Datum: rear end of the wet space, chest centreline, cabinet floor.
- Inner trough of a chest for ice and cans. It must be food safe, washable and drained.
- Cabinet walls stand at ±192 mm. Foam 25 mm thick lines the floor and both walls; the wall foam ends at 285 mm and must be covered from above.
- Separate end plates close the trough at 0 and 1,089 mm.
- The sliding lids hang down to 296 mm.
- Drain tubes, 22 mm outside, pass down at 37 and 1,037 mm on the centreline, where they miss the tyres.
- Contents: up to 90 kg, 2.5 times on bumps, with at least 80 litres of room.
- Two per vehicle: 800 a year.

Ice, salt and daily washing point to stainless 304. The foam supports the sheet everywhere, so 1 mm is enough: 90 kg at 2.5 times spreads to only about 6 kPa on the floor.

One blank, laser cut and bent four times, makes floor, walls and flanges, which leaves no seam along the trough. A drawn tub would have softer corners but needs a press tool. Corners in contact with food should have at least a 3 mm inside radius, so that a brush reaches into them. The two floor bends have 3 mm and take a rounder punch; the 1 mm of the flange bends would be 2 mm short there. The plate that parts the ice from the cans must fit these bends, so its designer is asked to round its lower corners to 3 mm instead of 1 mm. That plate and the end plates meet the trough square, so their welds on the wet side are built up and ground smooth to a 3 mm radius as well. The program shows neither these plates nor their welds.

Inside it is 332 mm wide, what the walls and foam leave. It is 261 mm deep, so the top stays 9 mm under the lids. Over 1,089 mm that holds 94 litres. The flanges turn out 24 mm to cover the foam and stop 1 mm short of the cabinet walls.

Two 22.2 mm holes in the floor take the drain tubes, which are welded in.

CAD program (OpenSCAD, mm):

```openscad
// Liner. A trough; its flanges cover the foam.
//
// x runs forward from the rear axle and z up from the ground; the brief's datum lies at x = -597, y = 0, z = 743.

$fn = 96;

BED_TUBE = [40, 50, 3];
BED_Z = 690;
SHEET = 3;
CABINET_X = [-880, 520];
CABINET_Y = 620;
COUNTER_Z = 1070;
SKIN = 2;
BED_TOP = BED_Z + BED_TUBE[1];
BIN_Z = [BED_TOP + SHEET, COUNTER_Z - SHEET];
BIN_Y = 232;
ICE_X = [-590, -265];
LID_TRACK = [10, 13.5, 3];
LID_Z = BIN_Z[1] - LID_TRACK[0] + LID_TRACK[2];

// a foamed stainless chest each side, its drains clear of the tyres
FOAM = 25;
LINER_T = 1;
LINER_W = CABINET_Y - BIN_Y - 2 * SKIN;
DRAIN = [22, 1.5];
DRAIN_X = [-560, 440];
LINER_X = [ICE_X[0] - 7, CABINET_X[1] - SKIN - FOAM - LINER_T];
LINER_Z = [BIN_Z[0] + FOAM, LID_Z - 30];
LINER_IN = LINER_W / 2 - FOAM - LINER_T;

low = LINER_Z[0];
top = LINER_Z[1];
wall = LINER_IN + LINER_T;
edge = LINER_W / 2 - 1;
r = LINER_T;  // inside radius of the flange bends
R = r + LINER_T;  // their outside radius
floor_r = 3;  // inside radius of the floor bends, for a brush; the welds on the wet side are ground to it too
floor_R = floor_r + LINER_T;  // their outside radius

eps = 0.01;

// Points of an arc from angle a to angle b
function arc(centre, radius, a, b, steps = $fn / 4) = [
    for (i = [0 : steps])
        let (t = a + (b - a) * i / steps)
        centre + radius * [cos(t), sin(t)]
];

// Half of the folded section, mirrored to make the trough
module half_section() {
    floor_bend = [wall - floor_R, low + floor_R];
    flange_bend = [wall + r, top - LINER_T - r];

    polygon(concat(
        [[0, low]],
        arc(floor_bend, floor_R, -90, 0),
        arc(flange_bend, r, 180, 90),
        [[edge, top - LINER_T], [edge, top]],
        arc(flange_bend, R, 90, 180),
        arc(floor_bend, floor_r, 0, -90),
        [[0, low + LINER_T]]
    ));
}

module trough() {
    translate([LINER_X[0], 0, 0])
        rotate([90, 0, 90])
            linear_extrude(LINER_X[1] - LINER_X[0])
                union() {
                    half_section();
                    mirror([1, 0]) half_section();
                }
}

// Drain holes
module drains() {
    for (x = DRAIN_X)
        translate([x, 0, low + LINER_T - 5])
            cylinder(d = DRAIN[0] + 0.2, h = 5 + eps);
}

difference() {
    trough();
    drains();
}
```
